- The horizontal plate between a cabinet's body and the head on top. It ties the side walls together and closes the underside of the head, which overhangs in front.
- Datum: centre line x = 0, door face y = 0. The head covers x ±227.5, y −115 to 547.
- M5 points: walls (±211; 50, 228, 485), door lintel (±150, 15), head (±135; −102, 532).
- Two 12 mm thick bars on top, along y = 50 and 228, carry three dock posts. M6 screws come up from below at (±140, 50) and (0, 228).
- 4 mm dowels of two rail posts at (±221, 305), which need 0.75 play all round.
- Hoses drop at (±129, 199). Cooling air passes down. Hands must reach parts above (±148, −50). A 22 mm push button looks down at (−40, −65); a cable loom drops at (178, 345).
- Load: 1 kN from wall to wall.
- 40 a year.

The bars take the dock's weight, so the plate mainly works in its own plane. One flat sheet of 3 mm 5052, laser-cut and powder-coated, does that without a bend. It has the head's full outline, 455 × 662, so the same piece ties the walls and closes the overhang.

Two openings, 300 wide, let hoses, air and hands through. They leave a 44 mm strip between them under the rear bar. Even if this strip took the whole 1 kN, its weakest section of about 112 mm² would see 9 MPa, and the bar above keeps it from buckling.

Two hand holes of 120 × 76 open the way to the parts in the overhang; pressed nuts beside them take covers. Corners inside the openings have 10 mm radii.

The dowel holes are 5.5 for 4 mm dowels, so each rail post can follow the head. A 25 mm hole takes a bushing for the loom, small 6 mm holes take cable-tie mounts, and two 4 mm holes take earth studs. Powder coat insulates, and narrows a hole by about 0.15. So the two stud holes and the four 5.4 mm holes of the pressed nuts are masked, with a 10 mm circle round each on both faces: the earth leads need bare metal, and pressed parts a hole of true size. The dowel holes are plugged too, which keeps their play at 0.75.

The model, in build123d:

```python
"""Deck. Ties the side walls together, closes the head's overhang and carries the posts of dock and guide rail."""

from build123d import *

WIDTH, DEPTH, NOSE_Y = 455, 662, -115
BACK_Y = NOSE_Y + DEPTH
BODY_X = 226
SEAM_X = BODY_X - 15
DECK_BEAM_YS = (50, 228)
REAR_SEAM_Y = 485
TOP_HOLES = [(side * SEAM_X, y) for side in (-1, 1) for y in (*DECK_BEAM_YS, REAR_SEAM_Y)]
LINTEL_HOLES = [(-150, 15), (150, 15)]
DECK_T, DECK_OPENINGS, DECK_OPENING_W = 3, [(84, 218), (262, 490)], 300
HAND_HOLES = [(-148, -50), (148, -50)]
HAND_HOLE = (120, 76)
CONSOLE_HATCH_HOLES = [(-68, 0), (68, 0)]
CONSOLE_SCREWS = [(x + dx, y + dy) for x, y in HAND_HOLES for dx, dy in CONSOLE_HATCH_HOLES]
HOOD_EARTH = (105, 800)
DECK_EARTHS = [(162, 420), (-25, 230)]
HEAD_HOLES = [(x, y) for x in (-135, 135) for y in (NOSE_Y + 13, BACK_Y - 15)]
STOP_D = 22
STOP_HOLE_D = STOP_D + 0.3
RESET_AT = (-40, -65)
RAIL_X = 216
RAIL_Y = 305
RAIL_POST = (10, 20)
RAIL_POSTS = [(side * (RAIL_X + RAIL_POST[0] / 2), RAIL_Y) for side in (-1, 1)]
RAIL_DOWEL = (4, 12)
RAIL_PLAY = 1.5
POD_Y = 120
POSTS = [(x, DECK_BEAM_YS[0] - POD_Y) for x in (-140, 140)] + [(0, DECK_BEAM_YS[1] - POD_Y)]
LOOM_X = 178
LOOM_CROSS = 250
LOOM_DROP = 345
CABLE_HOLE_D = 25
MOUNT_HOLE_D = 6
UNDER_DECK_TIES = {"door switch 1": (-188, 120, 90), "door switch 2": (-188, 200, 90), "gas 1": (-145, LOOM_CROSS, 0), "gas 2": (-70, LOOM_CROSS, 0),
                   "gas 3": (15, LOOM_CROSS, 0), "gas 4": (138, LOOM_CROSS, 0), "gas 5": (192, 290, 90), "hood lead": (170, 460, 0)}
OVER_DECK_TIES = {"dock branch": (160, 170, 45), "hood drop": (HOOD_EARTH[0], 502, 90)}
CLEAR = {3: 3.4, 4: 4.5, 5: 5.5, 6: 6.6, 8: 9, 16: 17.5}
CLINCH = {4: (7.9, 5.4, 2), 5: (8.7, 6.4, 2)}
UP = (0, 0, 1)
CUT, ON_BASE = Mode.SUBTRACT, (Align.CENTER, Align.CENTER, Align.MIN)


def pad(size, z0, z1, radius=0, at=(0, 0), plane=Plane.XY, mode=Mode.ADD):
    """A rectangle with round corners, extruded from z0 to z1 over a plane."""
    with BuildSketch(plane.offset(z0)) as outline:
        with Locations(at):
            RectangleRounded(*size, radius) if radius else Rectangle(*size)
    extrude(outline.sketch, z1 - z0, dir=plane.z_dir, mode=mode)


def drill(d, depth, starts, way=UP):
    with Locations(*[Plane(Vector(start), z_dir=way) for start in starts]):
        Cylinder(d / 2, depth, align=ON_BASE, mode=CUT)


def around(centre, offsets):
    return [(centre[0] + dx, centre[1] + dy) for dx, dy in offsets]


def tie_holes(ties):
    return [(x, y) for x, y, _ in ties.values()]


with BuildPart() as deck:
    pad((WIDTH, DEPTH), 0, DECK_T, 2, (0, NOSE_Y + DEPTH / 2))
    for y0, y1 in DECK_OPENINGS:
        pad((DECK_OPENING_W, y1 - y0), 0, DECK_T, 10, (0, (y0 + y1) / 2), mode=CUT)
    for middle in HAND_HOLES:
        pad(HAND_HOLE, 0, DECK_T, 10, middle, mode=CUT)
    drill(CLINCH[4][1], DECK_T, CONSOLE_SCREWS)
    drill(CLEAR[5], DECK_T, TOP_HOLES + LINTEL_HOLES + HEAD_HOLES)
    drill(CLEAR[6], DECK_T, around((0, POD_Y), POSTS))
    drill(CABLE_HOLE_D, DECK_T, [(LOOM_X, LOOM_DROP)])
    drill(MOUNT_HOLE_D, DECK_T, tie_holes(UNDER_DECK_TIES | OVER_DECK_TIES))
    drill(4, DECK_T, DECK_EARTHS)
    drill(RAIL_DOWEL[0] + RAIL_PLAY, DECK_T, RAIL_POSTS)
    drill(STOP_HOLE_D, DECK_T, [RESET_AT])

result = deck.part
```
